This is the front half of a disinfection robot's head, which holds the touch screen over the lamps and meets the rear half at an upright seam through the axis. From the axis at the lower rim, a floor plate of 272 mm diameter has its top 16 mm up and M4 screws at 128.5 mm radius, 30° to each side of straight ahead. The display's glass is 180 × 102 × 1.5 mm with a 165 × 94 mm panel behind; its middle comes 1,360 mm above the floor, for eyes at 1,650 mm and 550 mm away. Below it go a 10 mm socket, a 4 mm microphone and a 3 mm pilot light, 71, 60 and 37 mm to the robot's left. A camera turret stands on the roof, screwed at 22 mm radius, 30° forward of each side, with a camera screw 11 mm ahead of the axis and its cable at the seam. It may reach 250 mm forward and 150 mm up; 200 a year.

The eyes are 290 mm above the screen's middle and 550 mm away, so the screen leans back 28° to face them. A pod carries it forward out of a 280 mm drum and overhangs the lower rim, so no core could leave downward. The half is therefore moulded with its opening at the seam and drawn level, tilted by 1.5° so that the flat roof releases.

ABS with 3 mm walls, which thicken gradually to 4 mm in the chin and to nearly 5 mm at the edge of the 3.75 mm roof, gives a smooth shell; paint guards it from the ultraviolet. The glass lies flush in a seat 1.5 mm deep, in a 4 mm bezel. The flanks of seat and window flare by 29°, one more than the lean, and so come free of the tool.

Two ledges stand on the floor plate and take M4 inserts. At the seam the inner half of the wall is cut back 3 mm for a bonded lap. Small holes are drilled in a jig; the pilot light's is moulded.

The model, in CadQuery:

```python
"""Head front."""

import math
import cadquery as cq

PLATE_T = 3.04
CLEAR = {3: 3.4, 4: 4.5, 5: 5.5, 6: 6.6}  # ISO 273, medium
HEAD_R, CROWN_R, HEAD_H, HEAD_SHOULDER, SHOULDER_R = 140, 113, 133, 109, 16
CROWN_LEAN = math.atan2(HEAD_R - CROWN_R, HEAD_H - HEAD_SHOULDER)
DRUM_H = HEAD_SHOULDER - SHOULDER_R * math.tan(CROWN_LEAN / 2)
HEAD_WALL, ROOF_T = 3, 3.75  # the roof takes the blow on the stop button, which stands on the rear half
ROOF_COVE, BEZEL_COVE, LEDGE_COVES = 4, 2.5, (0.8, 1.5)  # radii of the inside corners; the ledges' lie under and over them
FLOOR_RECESS = 13
CHIN = [(z, HEAD_R, 182, 93, share) for z, share in ((0, 0), (6, 0.01), (12, 0.07), (18, 0.22), (24, 0.46), (30, 0.73), (36, 1))]
SHOULDER = [(DRUM_H + SHOULDER_R * math.sin(a), HEAD_R - SHOULDER_R * (1 - math.cos(a)), reach, 91, 1) for a, reach in ((0, 144), (CROWN_LEAN / 2, 140), (CROWN_LEAN, 137))]
CHEEK = [CHIN[-1], (72, HEAD_R, 161, 92, 1), SHOULDER[0]]
CROWN = [SHOULDER[-1], (121, 126.5, 133, 91, 1), (HEAD_H, CROWN_R, 126, 84, 1)]
BLEND_ANGLES, POD_CORNER = (90, 62, 55, 24), 8
HEAD_LAP = 3
HEAD_DRAW = 1.5  # each half leaves its core this many degrees above the level, which is the roof's draft
NOTCH_D, NOTCH_FLARE = 7, 8  # the cable notch in the roof's seam, and the degrees of draft on its flanks
SCREEN, SCREEN_R, GLASS_T, SCREEN_LEAN, SCREEN_Y, SCREEN_Z = (180, 102), 6, 1.5, 28, -144, 79
PANEL, BEZEL_T = (165, 94, 5), 4  # 7 inch panel
SCREEN_PLANE = cq.Plane(cq.Location((0, SCREEN_Y, SCREEN_Z), (90 - SCREEN_LEAN, 0, 0)))
CHIN_PLANE = cq.Plane(cq.Location((0, -155, 26), (90 - HEAD_DRAW, 0, 0)))
PILOT_X = 37
USB_D = 10
MIC_D = 4
USB_PLANE = cq.Plane(cq.Location((71, -154, 25), (157, 0, 0)) * cq.Location((0, 0, 0), (0, 5, 0)))  # square to the chin, so that a plug has room
MIC_PLANE = cq.Plane(cq.Location((60, -157, 25.4), (156, 0, 0)) * cq.Location((0, 0, 0), (0, 4, 0)))
TURRET_SCREW_R = 22
EYE_SCREWS = 22
BOSS_R, BOSS_ANGLES, LEDGE_R, LEDGE_T, INSERT_D = 128.5, (-60, -120), 121, 3, 5
LEDGE_Z, LEDGE_BLEND = FLOOR_RECESS + PLATE_T, 40


def circle_of(r, angles):
    """Places on a circle."""
    return [cq.Vector(r * math.cos(math.radians(a)), r * math.sin(math.radians(a))) for a in angles]


BOSS_PLACES = circle_of(BOSS_R, BOSS_ANGLES)
TURRET_PLACES = circle_of(TURRET_SCREW_R, (210, 330))


def head_plan(z, r, reach, half, share):
    """One level of the head: a circle whose front is drawn out toward the screen pod."""
    rim = circle_of(r, [-a for a in BLEND_ANGLES])
    pod = [cq.Vector(0, -reach), cq.Vector(half - POD_CORNER, -reach), cq.Vector(half + 1, POD_CORNER - reach), rim[3]]
    flank = math.degrees(cq.Vector(1, 0).getAngle(pod[3] - pod[2])) + 5
    points = [p + (q - p) * share for p, q in zip(rim, pod)]
    ways = circle_of(1, [(90 - a) * (1 - share) + b * share for a, b in zip(BLEND_ANGLES, (0, 0, flank, 90 - BLEND_ANGLES[3]))])
    side = []
    for p, q, u, v in zip(points, points[1:], ways, ways[1:]):
        pull = (q - p).Length / 3
        side.append(cq.Edge.makeBezier([p, p + u * pull, q - v * pull, q]))
    back = cq.Edge.makeThreePointArc(rim[3], cq.Vector(0, r), cq.Vector(-rim[3].x, rim[3].y))
    wire = cq.Wire.combine([*side, *[edge.mirror("YZ") for edge in side], back])[0]
    # clean joins the front's curves into one, so that the loft has no seams there
    plan = cq.Face.makeFromWires(wire).clean()
    return plan.moved(cq.Location((0, 0, z))).outerWire()


def inset(rows, wall):
    """Those rows, so far under the head's skin."""
    lift = lambda z: wall * (0 < z <= CHIN[-1][0]) - wall * ROOF_T / HEAD_WALL * max(0, z - DRUM_H) / (HEAD_H - DRUM_H)
    return [(z + lift(z), r - wall, reach - wall, half - wall, share) for z, r, reach, half, share in rows]


def head_band(rows):
    """The part of the head between the first and the last of those levels."""
    return cq.Workplane(obj=cq.Solid.makeLoft([head_plan(*row) for row in rows]))


def before_screen(depth):
    """All that lies ahead of a plane so deep under the screen's face."""
    return cq.Workplane(SCREEN_PLANE).workplane(offset=-depth).box(4 * HEAD_R, 4 * HEAD_R, HEAD_R, centered=(True, True, False))


def head_body():
    """The head's outside."""
    body = head_band(CHIN)
    for rows in (CHEEK, SHOULDER, CROWN):
        body = body.union(head_band(rows))
    return body.cut(before_screen(0))


def head_room():
    """The room inside the head's front, coved where the wall meets roof, bezel and ledges."""
    room = cq.Workplane()
    for rows in (CHIN, CHEEK, SHOULDER, CROWN):
        band = head_band(inset(rows, HEAD_WALL)).cut(before_screen(BEZEL_T))
        if rows is CROWN:
            band = wall_corners(band, HEAD_H - ROOF_T).fillet(ROOF_COVE)
        band = (
            band.faces(cq.selectors.ParallelDirSelector(SCREEN_PLANE.zDir))
            .edges()
            .filter(lambda e: e.geomType() != "LINE" or e.Center().z > CROWN[1][0])
            .fillet(BEZEL_COVE)
        )
        if rows is CHIN:
            band = band.cut(head_ledges(BOSS_ANGLES))
            for z, cove in zip((LEDGE_Z, LEDGE_Z + LEDGE_T), LEDGE_COVES):
                band = wall_corners(band, z).fillet(cove)
        room = room.union(band)
    return room


def head_ledges(angles):
    """Two ledges that stand on the head's floor, blended into each other; each takes a heat-set M4 insert."""
    reach = 40
    corners = [(LEDGE_R, LEDGE_Z), (LEDGE_R + reach, LEDGE_Z), (LEDGE_R + reach, LEDGE_Z + LEDGE_T + 1.7), (LEDGE_R, LEDGE_Z + LEDGE_T)]
    ledge = cq.Workplane("XZ", origin=(0, HEAD_R, 0)).polyline(corners).close().extrude(2 * HEAD_R)
    first, second = [ledge.rotate((0, 0, 0), (0, 0, 1), angle) for angle in angles]
    return first.union(second).edges("|Z").edges(cq.selectors.NearestToPointSelector((0, 0, 0))).fillet(LEDGE_BLEND)


def wall_corners(part, z):
    """The long curves in which the flat faces at that height meet the head's wall."""
    flats = part.faces().filter(lambda f: f.geomType() == "PLANE" and abs(f.Center().z - z) <= 1)
    return flats.edges().filter(lambda e: e.geomType() != "LINE" and e.Length() > 1.5 * LEDGE_BLEND)


def head_lap(depth):
    """The drum just ahead of the seam, from so deep under its skin inward."""
    *blend, crown = [(r, z) for z, r, *_ in inset(SHOULDER + CROWN[-1:], depth)]
    drum = (
        cq.Workplane("XZ")
        .moveTo(0, 0)
        .lineTo(blend[0][0], 0)
        .lineTo(*blend[0])
        .threePointArc(blend[1], blend[2])
        .lineTo(*crown)
        .lineTo(0, crown[1])
        .close()
        .revolve(360, (0, 0, 0), (0, 1, 0))
    )
    return drum.intersect(cq.Workplane("XY", origin=(0, -HEAD_LAP / 2, 0)).box(4 * HEAD_R, HEAD_LAP, 4 * HEAD_H))


def roof_notch():
    """Lets the ceiling camera's cable through the seam; it widens toward the other half."""
    c, s = math.cos(math.radians(NOTCH_FLARE)), math.sin(math.radians(NOTCH_FLARE))
    x, y = NOTCH_D / 2 * c, -NOTCH_D / 2 * s
    return (
        cq.Workplane("XY", origin=(0, -HEAD_LAP, HEAD_H - 2 * HEAD_WALL))
        .moveTo(x, y)
        .threePointArc((0, -NOTCH_D / 2), (-x, y))
        .lineTo(-x - NOTCH_D * s, y + NOTCH_D * c)
        .lineTo(x + NOTCH_D * s, y + NOTCH_D * c)
        .close()
        .extrude(4 * HEAD_WALL)
    )


def rounded(width, height, r):
    """A rectangle with round corners."""
    return cq.Sketch().rect(width, height).vertices().fillet(r)


def flared(width, height, r, depth, rise):
    """A rounded opening that starts so deep under the screen's face and widens outward."""
    grow = rise * math.tan(math.radians(SCREEN_LEAN + 1))
    return (
        cq.Workplane(SCREEN_PLANE)
        .workplane(offset=-depth)
        .placeSketch(
            rounded(width, height, r),
            rounded(width + 2 * grow, height + 2 * grow, r + grow).moved(cq.Location((0, 0, rise))),
        )
        .loft()
    )


def front_moulding():
    rear = cq.Workplane("ZX").box(4 * HEAD_R, 4 * HEAD_R, 2 * HEAD_R, centered=(True, True, False))
    pilot = cq.Solid.makeCone(
        3 / 2,
        3 / 2 + 35 * math.tan(math.radians(0.5)),
        35,
        CHIN_PLANE.toWorldCoords((PILOT_X, 0, 12)),
        CHIN_PLANE.zDir * -1,
    )
    window = (PANEL[0] + 1, PANEL[1] + 1, 1)
    return (
        head_body()
        .cut(head_room())
        .cut(rear)
        .cut(head_lap(HEAD_WALL / 2))
        .cut(roof_notch())
        .cut(cq.Workplane(obj=pilot))
        .cut(flared(SCREEN[0] + 0.5, SCREEN[1] + 0.4, SCREEN_R, GLASS_T, GLASS_T))
        .cut(flared(*window, BEZEL_T, BEZEL_T - GLASS_T))
        .cut(cq.Workplane(SCREEN_PLANE).workplane(offset=-BEZEL_T - BEZEL_COVE).placeSketch(rounded(*window)).extrude(BEZEL_COVE))
    )


front = (
    front_moulding()
    .cut(cq.Workplane("XY").pushPoints([*TURRET_PLACES, cq.Vector(0, -EYE_SCREWS / 2)]).circle(CLEAR[3] / 2).extrude(HEAD_H + 1))
    .cut(cq.Workplane("XY").pushPoints(BOSS_PLACES).circle(INSERT_D / 2).extrude(2 * FLOOR_RECESS))
)
for d, plane in ((USB_D, USB_PLANE), (MIC_D, MIC_PLANE)):
    front = front.cut(cq.Workplane(plane).cylinder(4 * HEAD_WALL, d / 2))

result = front
```
